- Right end of a sheet steel box that shields hydraulic valves on the front of a beam. People beside the machine must reach an emergency stop here.
- Datum: the beam's top front edge.
- The end covers a folded 3 mm shell that stands 310 mm forward, reaches 207 mm down and lies 3 mm above the beam's top. Its outer corners have a 7 mm radius.
- Hoses and cables leave along the beam, up to 60 mm in front of it and from 85 mm down. They are already connected when the box is lowered over the valves.
- Stop button: 22 mm body, 40 mm head, 28 mm nut behind; it needs 50 mm of depth.
- Wet concrete and daily washing.
- 60 a year.

It is a flat piece of 3 mm S235, laser cut to the shell's outline and welded on, with the same 7 mm radii at the two front corners. Equal thickness lets one weld setting do the whole box.

The hoses must get out without being threaded through holes, because the box is lowered over valves that are already piped. So the lower rear corner is cut away: 95 mm forward of the beam and from 75 mm down. That passes the bundle with 35 mm to spare in front and 10 mm above, and a 15 mm radius keeps a sharp inner corner off the hoses.

The button's 22.3 mm hole lies 240 mm forward of the beam and 65 mm down. There its nut is clear of the shell's folds and of the hose opening, and a hand reaches it from the side.

The model, in FreeCAD:

```python
"""Valve box stop side. Forward is -x and up is +z; the beam's top front edge lies at x = -80, z = 1095."""

import FreeCAD as App
import Part
from FreeCAD import Vector

PANEL = 3
PANEL_HOLE = 22.3
CARRIER_W = 160
CARRIER_H = 140
CARRIER_Z = 1025
CARRIER_TOP = CARRIER_Z + CARRIER_H / 2
VALVE_BOX_FRONT = -390
VALVE_BOX_LOW = 888
HEAD_STOP_AT = (-320, 1030)  # on the valve box's right side


def outline(*corners):
    """Makes a panel from a closed outline; a corner (x, z, radius) is rounded."""
    points = [Vector(x, -PANEL / 2, z) for x, z, *radius in corners]
    panel = Part.Face(Part.makePolygon(points + points[:1])).extrude(Vector(0, PANEL, 0))
    for x, z, *radius in corners:
        if radius:
            edges = [e for e in panel.Edges if e.CenterOfMass.distanceToPoint(Vector(x, 0, z)) < 0.01]
            panel = panel.makeFillet(radius[0], edges)
    return panel


def hole(diameter, x, z):
    return Part.makeCylinder(diameter / 2, PANEL + 2, Vector(x, -PANEL / 2 - 1, z), Vector(0, 1, 0))


back, top = -CARRIER_W / 2, CARRIER_TOP + PANEL  # it leans on the beam
part = outline(
    (VALVE_BOX_FRONT, VALVE_BOX_LOW, 4 + PANEL),
    (back - 95, VALVE_BOX_LOW),
    (back - 95, 1020, 15),
    (back, 1020),
    (back, top),
    (VALVE_BOX_FRONT, top, 4 + PANEL),
)
part = part.cut(hole(PANEL_HOLE, *HEAD_STOP_AT))

result = part
Part.show(result)
```
